The hood sits on the end of a toy robot's forearm, where the marker passes through. It must hold the rubber ring that grips the marker, cover the snap hooks beneath, and stiffen the arm's end.

Datum: the marker's axis, x along the forearm, z = 0 at the hood's lower edge. The forearm's top is at z = 4.92. Round the marker it has a boss 17 mm across; farther out it is a bar 7.6 mm wide and 7.9 mm high, hollow from below and drilled for 2.2 x 6.5 screws from below at x = 14 and 28. The screws pass 1.8 mm of it. The hooks are 14.1 mm across and belong to a sleeve that ends at z = 7.92.

The ring is 9.5 mm inside and 1.5 mm thick; the marker is 10 mm across and ends at z = 37, the last 4.5 mm being a plug 7.4 mm across. Leave 20 mm of it to hold. Children pull and push it against a grip of 3 to 5 N. 100,000 a year.

The hood is an ABS shell open at the bottom, with 1.5 mm walls and a 1.8 mm roof. A collar 20.6 mm across surrounds the marker, and a tail 16.6 mm wide runs back to x = 35. Screwed to the forearm at two points 14 mm apart, it backs the hollow bar with a deeper section.

Inside the collar, 17.6 mm fits over the 17 mm boss. From the roof hangs a short tube with a groove 12.85 mm across and 1.8 mm high, open downward. The ring is pushed in from below, and the sleeve's end, 0.2 mm under the tube, keeps it there. It grips because it is stretched over the marker, and because the groove leaves 1.43 mm for a cord that is then still 1.47 mm thick; it need not seal. That squeeze of 0.04 mm is less than the usual tolerance on such a cord, 0.08 mm either way: a thin ring grips by stretch alone, a thick one harder. Whether both stay within 3 to 5 N is still to be measured, with the thinnest and thickest rings in moulded hoods.

Two bosses come down to the forearm's top, and the screws bite 4.7 mm into them. A notch lets the bar out at the tail. With the bead round its hole the hood ends at z = 15.9, which leaves 21 mm of marker to hold, plug included.

The part in CadQuery (millimetres):

```python
"""Pen hood. Collar and block: it holds the ring that grips the marker, covers the sleeve's barbs and stiffens the right forearm."""

from math import radians, tan
import cadquery as cq

DRAFT = 1
CORE_DRAFT = 0.6
PIN_DRAFT = 0.55
SHUT_OFF = 3.5
PLAY = 0.2
END_PLAY = 0.08
SMALL_PILOT = 1.75
SMALL_BOSS = 4.8
ARM_Z, LEVEL = 40.5, 8
LINK_H = LEVEL - END_PLAY
LINK_W = 7.6
HOOD_Z, HOOD_H, HOOD_WALL, HOOD_ROUND, HOOD_EDGE = 51.5, 15, 1.5, 2, 0.7
HOOD_W, HOOD_STEP, HOOD_TAIL_W, HOOD_L, BEAD_D = 20.6, 17, 16.6, 35, 13.4
HOOD_SCREWS = [(14, 0), (28, 0)]
GLAND_D = 12.85
GLAND_H = 1.8
GLAND_WALL = 1.1
MARKER_D = 10
RIGHT_Z = ARM_Z + LEVEL
SLEEVE_TOP = RIGHT_Z + LINK_H + 3
GLAND_Z = SLEEVE_TOP + PLAY


def post(places, d, root, tip, draft=CORE_DRAFT):
    """Round bosses, or cored holes, d across at the tip and drafted toward the root."""
    wide = d + 2 * abs(tip - root) * tan(radians(draft))
    low, high = (wide / 2, d / 2) if tip > root else (d / 2, wide / 2)
    cone = cq.Solid.makeCone(low, high, abs(tip - root))
    return (
        cq.Workplane("XY", origin=(0, 0, min(root, tip)))
        .pushPoints(places)
        .eachpoint(lambda loc: cone.moved(loc), useLocalCoordinates=True)
    )


def bores(places, d, mouth, end):
    """Holes over tapered core pins: d across at the mouth, a little less at their end."""
    return post(places, d - 2 * abs(end - mouth) * tan(radians(PIN_DRAFT)), mouth, end, PIN_DRAFT)


def hood_notch():
    """Where the forearm leaves the hood."""
    return (
        cq.Workplane("XY")
        .center(HOOD_L, 0)
        .rect(6, LINK_W + 0.7)
        .extrude(RIGHT_Z + LINK_H + 0.1 - HOOD_Z, taper=SHUT_OFF)
    )


roof, on_beam, gland = HOOD_H - 1.8, RIGHT_Z + LINK_H - HOOD_Z, GLAND_Z - HOOD_Z

tail = (
    cq.Workplane("XY")
    .center(HOOD_L / 2, 0)
    .rect(HOOD_L, HOOD_TAIL_W)
    .extrude(HOOD_H, taper=DRAFT)
)
tail = tail.faces(">Z").edges("|X").fillet(HOOD_ROUND - 0.6)
tail = tail.faces(">X").edges("not <Z").fillet(HOOD_EDGE)

hood = (
    cq.Workplane("XY")
    .moveTo(0, -HOOD_W / 2)
    .lineTo(HOOD_STEP, -HOOD_W / 2)
    .lineTo(HOOD_STEP, HOOD_W / 2)
    .lineTo(0, HOOD_W / 2)
    .threePointArc((-HOOD_W / 2, 0), (0, -HOOD_W / 2))
    .close()
    .extrude(HOOD_H, taper=DRAFT)
)
hood = hood.faces(">Z").edges("not >X").fillet(HOOD_ROUND)
hood = hood.faces(">X").edges("not <Z").fillet(HOOD_EDGE)

bead = cq.Workplane(obj=cq.Solid.makeTorus(BEAD_D / 2 - 0.9, 0.9, cq.Vector(0, 0, HOOD_H)))

inner, inner_tail = HOOD_W / 2 - HOOD_WALL, HOOD_TAIL_W / 2 - HOOD_WALL
inner_step, inner_end = HOOD_STEP - HOOD_WALL, HOOD_L - HOOD_WALL
cavity = (
    cq.Workplane("XY")
    .moveTo(0, -inner)
    .lineTo(inner_step, -inner)
    .lineTo(inner_step, -inner_tail)
    .lineTo(inner_end, -inner_tail)
    .lineTo(inner_end, inner_tail)
    .lineTo(inner_step, inner_tail)
    .lineTo(inner_step, inner)
    .lineTo(0, inner)
    .threePointArc((-inner, 0), (0, -inner))
    .close()
    .extrude(roof, taper=DRAFT)
)

gland_seat = cq.Workplane("XY", origin=(0, 0, gland)).circle(GLAND_D / 2).extrude(GLAND_H)

hood = (
    hood.union(tail)
    .union(bead)
    .cut(cavity)
    .cut(hood_notch())
    .union(post(HOOD_SCREWS, SMALL_BOSS, roof, on_beam))
    .cut(bores(HOOD_SCREWS, SMALL_PILOT, on_beam, roof))
    .union(post([(0, 0)], GLAND_D + 2 * GLAND_WALL, roof, gland))
    .cut(gland_seat)
    .cut(post([(0, 0)], MARKER_D + 0.5, gland, HOOD_H + 1))
)

result = hood
```
